Beneath the tank of a spraying drone hangs a diaphragm pump of about 0.4 kg that runs at up to 3,500 rpm, and this part connects it to four rubber mounts. With the middle of the four mounts as datum, x across the aircraft and y to the rear, the mounts are 15 mm across and have M4 studs, 10 mm long, pointing down at x ±19 and y ±24 mm; the pump's ears, 3 mm thick with 3.4 mm holes, come up from below at x ±30 and y -12 and 8 mm. The pump's round motor, 37 mm across, lies along y with its axis 19 mm below this part's underside; spray liquid will drip on everything, and 2,000 are needed a year.

Two hole patterns in two parallel planes need only a flat plate. At 2,000 a year laser-cut sheet needs no tool, and 5052-H32 aluminium is light and resists wet conditions.

The plate is 72 x 78 mm with 10 mm corners, which supports each rubber mount over its whole face and leaves 6 mm from the centres of the pump's screws to the edge. The thickness is 3 mm. That gives the pump's M3 screws six turns of thread in the plate itself, so no nuts are needed above, between the mounts. It also leaves 7 mm of each M4 stud below for a lock nut, which sits beside the curve of the pump's motor.

The mounts' holes are 4.5 mm, for easy fitting. A 26 x 40 mm opening in the middle takes out 8 g. The M3 holes are drilled and tapped after cutting.

The model, in CadQuery:

```python
"""Pump plate. The middle of the four mounts is at x = 0, y = -74; z = 0 is the underside, where the pump's ears bear."""

import cadquery as cq

PUMP_MOUNTS = [(x, y) for x in (-19, 19) for y in (-98, -50)]
PUMP_PLATE_T = 3
PUMP_EARS = [(x, y) for x in (-30, 30) for y in (-86, -66)]
CLEAR = {3: 3.4, 4: 4.5, 5: 5.5}

mid_y = (PUMP_MOUNTS[0][1] + PUMP_MOUNTS[1][1]) / 2

window = (
    cq.Workplane("XY")
    .center(0, mid_y)
    .rect(26, 40)
    .extrude(PUMP_PLATE_T)
    .edges("|Z")
    .fillet(8)
)

plate = (
    cq.Workplane("XY")
    .center(0, mid_y)
    .rect(72, 78)
    .extrude(PUMP_PLATE_T)
    .edges("|Z")
    .fillet(10)
    .cut(window)
)

plate = (
    plate.cut(cq.Workplane("XY").pushPoints(PUMP_MOUNTS).circle(CLEAR[4] / 2).extrude(PUMP_PLATE_T))
    .cut(cq.Workplane("XY").pushPoints(PUMP_EARS).circle(1.5).extrude(PUMP_PLATE_T))  # M3
)

result = plate
```
